- The top of a drone motor's rotor. It joins the steel ring that carries the magnets to the shaft and the propeller, and should help to cool the windings below it.
- Datum: the motor's foot face. Shaft flange: 27 mm across, upper face at 21 mm, four M3 threads on a 21 mm circle; a 9.98 mm pilot rises to 30 mm.
- Magnet ring: 84.6 mm bore, 87 mm outside, upper end at 19 mm. The magnets in its bore reach up to 17 mm.
- Windings reach 18.8 mm high, between 32 and 39 mm radius.
- Propeller: flat hub on a face at 26 mm, four M3 screws on a 20 mm circle.
- Loads: 90 N thrust, 3.5 N·m from ring to propeller, 8.3 N·m tilting moment in fast flight, 3,300 rpm.
- Rain falls on it, and water that gets in must get out.
- 1,200 a year.

Ring, shaft and propeller must share one axis. The bell is turned from 6061 with the ring's spigot (84.54 mm), the shaft flange's seat and the 10 mm bore cut in one chucking.

The hub is 30 mm across and 5 mm thick over the flange, which gives the propeller's screws 5 mm of thread. Four more M3 screws, set 45° between them, clamp the bell to the shaft. Their heads lie in counterbores 1.9 mm deep, under the propeller.

Toward the rim the disc is a 1.3 mm skin with eight ribs, 3 mm wide. The pockets between the ribs are milled from below, so the top stays closed to rain. The ribs pass 0.7 mm above the windings and drive air outward. It leaves, with any water, by eight vents in the rim, each 14 mm wide and 1.7 mm high above the magnet ring.

Tumbling breaks the vents' edges, which a cutter can't easily follow.

The part in build123d (millimetres):

```python
"""Bell."""

import math
from build123d import *

LEAD = 0.4  # lead-in chamfers
CLEAR = {2.5: 2.9, 3: 3.4, 4: 4.5}  # clearance holes by screw size
WINDOW_R = 3.5
BELL_D, BELL_TOP, BELL_RIM, BELL_UNDER, BELL_SKIN = 87, 22, 19, 19.5, 1.3
HUB_D, HUB_TOP, PILOT_D, PROP_PCD = 30, 26, 10, 20
RING_BORE = 84.6
BELL_SPIGOT_Z = 17
BELL_RECESS = 82
BELL_RIBS, BELL_RIB, BELL_POCKET_R, VENT_W = 8, 3, (17, 39), 14
SHAFT_FLANGE_D, SHAFT_FLANGE_Z = 27, (18, 21)  # four screws clamp the bell to it: the joint stays shut to 30 N m, against 8 in fast flight
BELL_PCD = 21
BELL_SINK = (6.2, 1.9)


def sin(degrees):
    return math.sin(math.radians(degrees))


def cos(degrees):
    return math.cos(math.radians(degrees))


def polar(r, degrees):
    return r * cos(degrees), r * sin(degrees)


def ring_of(pcd):
    return [polar(pcd / 2, 45 + 90 * k) for k in range(4)]


def chamfered(points):
    """A contour of (r, z) or (r, z, chamfer) as plain corners."""
    out = []
    for k, p in enumerate(points):
        if len(p) == 2:
            out.append(p)
            continue
        for q in (points[k - 1], points[(k + 1) % len(points)]):
            way = (Vector(q[:2]) - Vector(p[:2])).normalized() * p[2]
            out.append((p[0] + way.X, p[1] + way.Y))
    return out


def outline(points, radius=0):
    """A polygon with its corners rounded."""
    with BuildSketch() as sketch:
        twice_area = sum(a[0] * b[1] - b[0] * a[1] for a, b in zip(points, [*points[1:], points[0]]))
        Polygon(*(points if twice_area > 0 else points[::-1]), align=None)
        if radius:
            fillet(sketch.vertices(), radius)
    return sketch.sketch


def half_section(points):
    return Plane.XZ * outline(chamfered(points))


BELL_SEAT_Z, BELL_SEAT_R = SHAFT_FLANGE_Z[1], SHAFT_FLANGE_D / 2 + 0.25
BELL = [
    (PILOT_D / 2, BELL_SEAT_Z, 0.6), (BELL_SEAT_R, BELL_SEAT_Z), (BELL_SEAT_R, BELL_UNDER), (BELL_RECESS / 2, BELL_UNDER), (BELL_RECESS / 2, BELL_SPIGOT_Z),
    (RING_BORE / 2 - 0.03, BELL_SPIGOT_Z, 0.3), (RING_BORE / 2 - 0.03, BELL_RIM), (BELL_D / 2, BELL_RIM), (BELL_D / 2, BELL_TOP, LEAD), (HUB_D / 2, BELL_TOP), (HUB_D / 2, HUB_TOP, LEAD), (PILOT_D / 2, HUB_TOP),
]
BELL_HOLES = [polar(BELL_PCD / 2, 90 * k) for k in range(4)]


def sectors(radii, count, rib, start, corner):
    """Pockets between straight ribs."""
    with BuildSketch() as sketch:
        Circle(radii[1])
        Circle(radii[0], mode=Mode.SUBTRACT)
        with PolarLocations(radii[1] / 2 + 1, count, start):
            Rectangle(radii[1], rib, mode=Mode.SUBTRACT)
        fillet(sketch.vertices(), corner)
    return sketch.sketch


def bell_pockets():
    return sectors(BELL_POCKET_R, BELL_RIBS, BELL_RIB, 180 / BELL_RIBS, WINDOW_R)


with BuildPart() as bell:
    revolve(half_section(BELL), Axis.Z)
    with BuildSketch(Plane.XY.offset(BELL_TOP - BELL_SKIN)):  # ribs that fan the windings, and vents through the rim
        add(bell_pockets())
        with PolarLocations(BELL_RECESS / 2, BELL_RIBS):
            Rectangle(8, VENT_W)
    extrude(amount=BELL_SPIGOT_Z - BELL_TOP, mode=Mode.SUBTRACT)
    with Locations(*ring_of(PROP_PCD)):
        Hole(1.5)
    with Locations(*[(x, y, HUB_TOP) for x, y in BELL_HOLES]):
        CounterBoreHole(CLEAR[3] / 2, BELL_SINK[0] / 2, BELL_SINK[1])

result = bell.part
```
